This is the operator's panel and roof of a robot cell's control cabinet, 200 a year.

Datum: cabinet's front face y = 0, floor z = 0, centre x = 0.
- It lies on side walls whose outer faces are at x = ±171. The outside of your piece rises at 45 degrees from (y 0, z 882) to (y 273, z 1155), then runs level to y = 735. The front corners are chamfered 24 mm.
- On the slope: a touchscreen with 262 x 166 glass, to sit flush. The glass stands 1.5 mm proud of the screen's ears. The screen comes with a gasket and mounts from behind on four M5 at 200 x 214; its ears span 230 up the slope.
- Below it: five 22 mm controls with heads up to 34 mm, one of them the emergency stop. The stop's head is the 34 mm one; the button next to it has 29 mm. Operators wear gloves.
- On top: two 22 mm signal lamps, and two M5 threads at (±130, 648) for a customer's signal tower.

Expect dripping water and a fist on the stop button.

Roof and slope are one sheet with a single 45 degree bend, so no seam lies where water drips. It is 1.5 mm DC01, laser cut and bent with a 2 mm inside radius, then welded to the walls.

The slope is 273 x √2 = 386 mm long. The screen's middle goes 236 up it, so its ears run from 121 to 351 and stay clear of the bend. The window is 263 x 167, which leaves 0.5 mm round the flush glass. The screen's gasket, pressed against the back of the sheet, closes that gap to dripping water. Four pressed-in studs hold the screen from behind, so no screw heads show on the front.

The controls sit at 72 up the slope, below the ears, on a 55 mm pitch. Between the stop button's head and its neighbour's that leaves about 23 mm for a gloved finger. Their holes are 22.5 mm.

The lamps are at x = ±130, y = 348, just behind the slope. The signal tower's two M5 threads are clinch nuts, pressed from below into 6.4 mm holes. They are open right through the roof, so an M5 x 6 screw with thread lock closes each one until a tower is fitted; left open, they would let water drip into the cabinet. The lower corners are cut off to follow the chamfered front.

The part in CadQuery (millimetres):

```python
"""Desk."""

import math
import cadquery as cq

CABINET_W, CABINET_L, TOP_Z, DESK_Z, CORNER, SHEET = 342, 735, 1155, 882, 24, 1.5
HALF = CABINET_W / 2
DESK_RUN = TOP_Z - DESK_Z  # the desk rises at 45 degrees
DESK = cq.Plane(origin=(0, 0, DESK_Z), xDir=(1, 0, 0), normal=(0, -1, 1))
SCREEN, SCREEN_AT = (262, 166), 236  # the glass in the desk's window, over a 12.1 inch display of 261 x 163
SCREEN_STUDS = (200, 214)
BUTTON_AT, BUTTON_PITCH, BUTTON_HOLE = 72, 55, 22.5
LAMP_X = 130
LAMP_Y = 348
TOP_SCREW_Y = 648
BEND = 2  # inside radius
DEEP = 2 * SHEET  # cuts go clear through the sheet

CLINCH = {4: (5.4, 7.9), 5: (6.4, 8.7)}

BUTTON_XS = [BUTTON_PITCH * k for k in range(-2, 3)]

rise = CORNER * math.sqrt(2)
mitre = SHEET * math.tan(math.radians(22.5))
lip = SHEET / math.sqrt(2)

# the bent sheet
desk = (
    cq.Workplane("YZ")
    .polyline([
        (CABINET_L, TOP_Z),
        (DESK_RUN, TOP_Z),
        (0, DESK_Z),
        (lip, DESK_Z - lip),
        (DESK_RUN + mitre, TOP_Z - SHEET),
        (CABINET_L, TOP_Z - SHEET),
    ])
    .close()
    .extrude(HALF, both=True)
    .edges(cq.selectors.NearestToPointSelector((0, DESK_RUN, TOP_Z)))
    .fillet(BEND + SHEET)
    .edges(cq.selectors.NearestToPointSelector((0, DESK_RUN + mitre, TOP_Z - SHEET)))
    .fillet(BEND)
)

# the cut corners at the front
for sx in (-1, 1):
    desk = (
        desk.copyWorkplane(cq.Workplane(DESK))
        .polyline([(sx * (HALF - CORNER), 0), (sx * HALF, rise), (sx * HALF, 0)])
        .close()
        .cutBlind(-DEEP)
    )

# the screen's window, its studs and the buttons
window = (
    cq.Sketch()
    .push([(0, SCREEN_AT)])
    .rect(SCREEN[0] + 1, SCREEN[1] + 1)
    .reset()
    .vertices()
    .fillet(2)
)
desk = (
    desk.copyWorkplane(cq.Workplane(DESK))
    .placeSketch(window)
    .cutBlind(-DEEP)
    .copyWorkplane(cq.Workplane(DESK))
    .pushPoints([(x, BUTTON_AT) for x in BUTTON_XS])
    .hole(BUTTON_HOLE, DEEP)
    .copyWorkplane(cq.Workplane(DESK))
    .center(0, SCREEN_AT)
    .rect(*SCREEN_STUDS, forConstruction=True)
    .vertices()
    .hole(5, DEEP)
)

# the lamps and the clinch nuts in the top
top = cq.Workplane("XY", origin=(0, 0, TOP_Z))
desk = (
    desk.copyWorkplane(top)
    .pushPoints([(sx * LAMP_X, LAMP_Y) for sx in (-1, 1)])
    .hole(BUTTON_HOLE, DEEP)
    .copyWorkplane(top)
    .pushPoints([(sx * LAMP_X, TOP_SCREW_Y) for sx in (-1, 1)])
    .hole(CLINCH[5][0], DEEP)
)

result = desk
```
